The wings of a toy dinosaur fold up by hand and stay where they are left. Between body and right wing goes a small hinge block. Datum: the hinge axis at the front face of the wing's knuckle, z forward along the axis, x outward.

- The ABS body has a slot for the block, 20.1 mm long and 4.5 high, level with the axis. It starts at z = 0, and its floor is 18 mm inboard of the axis.
- The wing's pin is 7 mm across up to z = 8, then 4.8 up to z = 16.5. A lug of 5.3 mm radius on it, 100 degrees wide, ends at z = 6.
- The wing rises 20 degrees when spread and 80 when folded, and must stop at both.
- A 2.2 mm screw with an 8 mm flange closes the pin's end. An O-ring of 4.5 x 1.5 mm under the flange is to be squeezed to 1.2 mm.
- A child pushes the wing tip, 132 mm out, with 10 N.
- 60,000 a year.

All the work is done along one axis, so the block is drawn as a profile 20 mm long and moulded along its bore, with no slides. ABS matches the body, and the joint can be made with solvent cement: a tongue 4.4 mm high at its rear end fills the body's slot there to within 0.3 mm of its floor. Draft takes it down to 4.0 mm at the front, with over 0.2 mm free on each side, so the cement must be a bodied one, thickened with ABS, that fills such a gap.

Past the stop, 10 N at the wing tip is 1.4 N m on that tongue. Over 20 mm of length and about 4.2 mm of height it gives 24 MPa, which ABS bears.

The bore steps from 7.25 to 5.05 mm with the pin. At its mouth a sector pocket 6.3 mm deep takes the lug. It spans the lug's 100 degrees plus 60 of travel, so its two end walls stop the wing at 20 and 80 degrees.

At the far end a recess 8.4 mm across has its floor at z = 15.3. The screw's flange closes on the pin's end at 16.5, which leaves the O-ring exactly 1.2 mm however hard the screw is turned.

The model, in build123d:

```python
"""Right wing mount. It is drawn as the left one and mirrored at the end, so x points inward here, toward the body; z runs forward along the hinge axis, and y up."""

import math
from build123d import *

DRAFT = 0.8  # degrees, where no other draft is given
SUB = Mode.SUBTRACT


def sin(a):
    return math.sin(math.radians(a))


def cos(a):
    return math.cos(math.radians(a))


def tan(a):
    return math.tan(math.radians(a))


def polar(at, r, a):
    return (at[0] + r * cos(a), at[1] + r * sin(a))


def wire(outline, z=0.0, grow=0.0):
    """An outline is a list of corners (x, y), curves [(x, y), ...] and arcs ("arc", from, through, to), joined by straight lines."""
    runs = []
    for item in outline:
        points = [Vector(*p, z) for p in (item[1:] if item[0] == "arc" else item if isinstance(item, list) else [item])]
        if runs and (runs[-1][1][-1] - points[0]).length > 1e-6:
            runs.append(("line", [runs[-1][1][-1], points[0]]))
        runs.append(("corner" if len(points) == 1 else "arc" if item[0] == "arc" else "curve", points))
    if (runs[-1][1][-1] - runs[0][1][0]).length > 1e-6:
        runs.append(("line", [runs[-1][1][-1], runs[0][1][0]]))
    runs = [r for r in runs if r[0] != "corner"]

    def edge(kind, points, like):
        steps = [sum((b - a).length for a, b in zip(like[:k], like[1:k + 1])) for k in range(len(like))]
        return Edge.make_line(*points) if kind == "line" else Edge.make_three_point_arc(*points) if kind == "arc" else Edge.make_spline(points, parameters=steps)

    edges = [edge(kind, points, points) for kind, points in runs]
    if grow:
        ring = [p for _, points in runs for p in points]
        hand = math.copysign(1, sum(a.cross(b).Z for a, b in zip(ring, ring[1:] + ring[:1])))
        normals = [[e.tangent_at(0 if k == 0 else 1 if k == len(points) - 1 else p).cross(Vector(0, 0, hand)) for k, p in enumerate(points)] for e, (_, points) in zip(edges, runs)]
        mitres = [(a[-1] + b[0]) / max(1 + a[-1].dot(b[0]), 0.02) for a, b in zip(normals[-1:] + normals, normals)]
        edges = [edge(kind, [p + n * grow for p, n in zip(points, [mitres[k], *normals[k][1:-1], mitres[(k + 1) % len(runs)]])], points) for k, (kind, points) in enumerate(runs)]
    return Wire(edges)


def prism(outline, z0, z1, draft=DRAFT, grow=0.0):
    """The outline at z0, carried to z1; it widens on the way by the draft, or narrows if that is negative."""
    return Solid.make_loft([wire(outline, z0, grow), wire(outline, z1, grow + abs(z1 - z0) * tan(draft))], ruled=True)


def post(at, d, z0, z1, draft=DRAFT):
    """A round boss or hole, d across at z0, which widens or narrows toward z1 as a prism does."""
    plane, h = Plane((at[0], at[1], z0), x_dir=(cos(17), sin(17), 0), z_dir=(0, 0, z1 - z0)), abs(z1 - z0)
    return Solid.make_cone(d / 2, d / 2 + h * tan(draft), h, plane) if draft else Solid.make_cylinder(d / 2, h, plane)


WING_AT, WING_RISE, WING_FOLD = (45, 42, 190), 20, 60
SQUEEZED = 1.2
LUG = 50  # half the angle of the lug that ends a limb's travel


def sector(r, first, last):
    """A lug that turns from one angle to the other sweeps this outline."""
    return [(0, 0), ("arc", *(polar((0, 0), r, a) for a in (first - LUG, (first + last) / 2, last + LUG)))]


MOUNT_LONG, TENON, TENON_Y = 20, 4.4, 24  # the wing mounts' tenons
WING_PIN, WING_PIN_STEP, WING_PIN_LONG, WING_LUG = (7, 4.8), 8, 16.5, (5.3, 6)  # a stepped pin, and its lug's radius and length
hand = 1

reach, t = WING_AT[1] - TENON_Y - 0.3, TENON / 2
with BuildPart() as mount:
    add(prism([(-reach, -t), (-5.5, -t), (-5.5, -5.5), (4.7, -5.5), (6.7, -3.5), (6.7, 4), (4, 6.7), (-5.5, 6.7), (-5.5, t), (-reach, t)], 0, MOUNT_LONG, -0.52))
    add([post((0, 0), WING_PIN[0] + 0.25, -0.2, WING_PIN_STEP + 0.3, -0.55), post((0, 0), WING_PIN[1] + 0.25, WING_PIN_STEP, WING_PIN_LONG, -0.55),
         prism(sector(WING_LUG[0] + 0.2, WING_RISE, WING_RISE + WING_FOLD), WING_LUG[1] + 0.3, -1, 0.55), post((0, 0), 8.4, WING_PIN_LONG - SQUEEZED, MOUNT_LONG + 1)], mode=SUB)
    if hand > 0:
        mirror(about=Plane.YZ, mode=Mode.REPLACE)

result = mount.part
```
